- Job: on each side of a rover's floor, join the front and rear hangers of the belly wheels, so that their opposite bending moments cancel instead of bending the floor.
- Heights are from the floor's top; y runs to the rear from the bulkhead's middle.
- Hangers, below the floor: M4 threads at y = -114, -96, 207 and 225, in one line. Each hanger brings 31 N m.
- The bulkhead crosses at y = 0 with a foot 6 mm thick and 6 mm high, which can't be cut.
- A battery strap's ear lies at height 24, y = 110, and needs an M3 thread.
- Battery and circuit boards leave about 35 mm of width.
- Two a year; weight counts.

Bending in the upright plane asks for height, and the strap's ear gives it: 24 mm. I cut the rib from 8 mm 6061 plate by laser, standing on edge, 359 mm long so that it reaches past the outer screws.

The hanger screws pass down through the full height in 4.5 mm holes. The inner hole is the weakest section: 3.5 mm of metal remains, with a modulus of 3.5 x 24² / 6 = 336 mm3, so 31 N m gives 92 MPa. That suits 6061-T6.

Over the bulkhead's foot a notch 6.6 mm wide and 6.3 high leaves 17.7 mm and 74 MPa, so I keep that stretch solid. Elsewhere three windows leave 5 mm flanges, where the stress is only 50 MPa. A solid post between two windows takes the strap's thread. Cross holes and thread are drilled in a jig after cutting.

The model, in build123d:

```python
"""Floor rib, drawn lying flat: x is the brief's y, y is the height above the floor's top, and z runs through the thickness."""

from build123d import *

FORK_Y = (-145, 256)
CLEAR = {3: 3.4, 4: 4.5, 5: 5.5}
FRAME_T = 6
BULKHEAD_Y = (0, 300)
FLOOR_RIB_Y, FLOOR_RIB_H, FLOOR_RIB_T = (-124, 235), 24, 8
BATTERY_Y = 110
HANGER_SCREWS = (31, 49)


def outline(points, radius=0, plane=Plane.XY):
    """A polygon with rounded corners; a corner (x, y, r) has a radius of its own."""
    if sum(a[0] * b[1] - a[1] * b[0] for a, b in zip(points, points[1:] + points[:1])) < 0:
        points = points[::-1]
    with BuildSketch(plane) as sketch:
        Polygon(*[p[:2] for p in points], align=None)
        for x, y, r in ((*p, radius)[:3] for p in points):
            if r:
                fillet(sketch.vertices().sort_by_distance((x, y))[0], r)
    return sketch.sketch


def block(x, y, z, mode=Mode.ADD, radius=0):
    """A box between the limits x, y and z, with its upright edges rounded."""
    extrude(outline([(x[0], y[0]), (x[1], y[0]), (x[1], y[1]), (x[0], y[1])], radius, Plane.XY.offset(z[0])), z[1] - z[0], mode=mode)


def drill(plane, points, d, depth, mode=Mode.SUBTRACT):
    """Round holes that start on the plane and go in against its normal."""
    with Locations(plane), Locations(*points):
        Cylinder(d / 2, depth, align=(Align.CENTER, Align.CENTER, Align.MAX), mode=mode)


HANGER_Y = [y + way * k for y, way in zip(FORK_Y, (1, -1)) for k in HANGER_SCREWS]
BULKHEAD_RIM = 6

flange, notch = 5, FRAME_T / 2 + 0.3
with BuildPart() as rib:
    block(FLOOR_RIB_Y, (0, FLOOR_RIB_H), (0, FLOOR_RIB_T))
    for window in ((-86, -16), (16, BATTERY_Y - 8), (BATTERY_Y + 8, 197)):
        block(window, (flange, FLOOR_RIB_H - flange), (0, FLOOR_RIB_T), Mode.SUBTRACT, 6)
    block((BULKHEAD_Y[0] - notch, BULKHEAD_Y[0] + notch), (0, BULKHEAD_RIM + 0.3), (0, FLOOR_RIB_T), Mode.SUBTRACT)
    drill(Plane.ZX.offset(FLOOR_RIB_H), [(FLOOR_RIB_T / 2, y) for y in HANGER_Y], CLEAR[4], FLOOR_RIB_H)
    drill(Plane.ZX.offset(FLOOR_RIB_H), [(FLOOR_RIB_T / 2, BATTERY_Y)], 3, 10)

result = rib.part
```
